Needed: 4,000 a year of the inner arm of a scissor lift table, two per table. Each turns on 12 mm pins at 0 (the lower roller), 310 mm (the centre) and 620 mm (the deck), and has to pass between a deck lug and an outer arm whose faces are 10 mm apart. When lowered it slopes up at 6.6° from the roller; a flat bar on the base then lies 12 mm below the roller's axis and reaches 52 mm along from it, and the deck's underside is 22 mm above the deck pin. At the proof load each arm sees 160 Nm at its centre, or 320 Nm if the whole load stands on one side.

Ten millimetres between neighbours allows an 8 mm plate with 1 mm free on each side. At 40 mm deep, less the centre hole, its modulus is about 2,080 mm³. The worst one-sided load then gives 154 MPa, comfortable for S355.

The ends are shaped by what they pass. At the roller the radius is 11 mm, which clears the base's flat bar by 1 mm; at the deck pin it is 15 mm, inside the 22 mm available. Between them the arm widens to full depth over 110 mm at each end, where bending is still small.

The outline is laser cut. The three pivot holes are reamed to 12 mm after the arm has been welded into its frame, so that left and right stay in line.

The part in FreeCAD (millimetres):

```python
"""Inner arm."""

import FreeCAD as App
import Part
from FreeCAD import Vector
from math import acos, atan2, cos, degrees, hypot, radians, sin

HEAVY = 8
PIVOT_D = 12
ARM_L = 620
INNER_H = 40
EYE_R = 15
BOSS_R = 11
TAPER_L = 110
ARM_HOLES = [(k * ARM_L / 2, 0) for k in range(3)]


def rim(disc, angle):
    x, y, r = disc
    return Vector(x + r * cos(radians(angle)), y + r * sin(radians(angle)), 0)


def outline(*discs):
    """The closed wire stretched round discs (x, y, r) that are listed counter-clockwise; r = 0 is a corner."""
    pairs = list(zip(discs, discs[1:] + discs[:1]))
    ways = [degrees(atan2(v - y, u - x) - acos((r - s) / hypot(u - x, v - y))) for (x, y, r), (u, v, s) in pairs]
    edges = []
    for k, (disc, following) in enumerate(pairs):
        a, b = ways[k - 1], ways[k]
        if disc[2]:
            edges.append(Part.Arc(rim(disc, a), rim(disc, a + (b - a) % 360 / 2), rim(disc, b)).toShape())
        edges.append(Part.LineSegment(rim(disc, b), rim(following, b)).toShape())
    return Part.Wire(edges)


h = INNER_H / 2

profile = outline((0, 0, BOSS_R), (TAPER_L, -h, 0), (ARM_L - TAPER_L, -h, 0), (ARM_L, 0, EYE_R), (ARM_L - TAPER_L, h, 0), (TAPER_L, h, 0))
arm = Part.Face(profile).extrude(Vector(0, 0, HEAVY))
holes = [Part.makeCylinder(PIVOT_D / 2, HEAVY + 2, Vector(x, y, -1)) for x, y in ARM_HOLES]

result = arm.cut(holes)
Part.show(result)
```
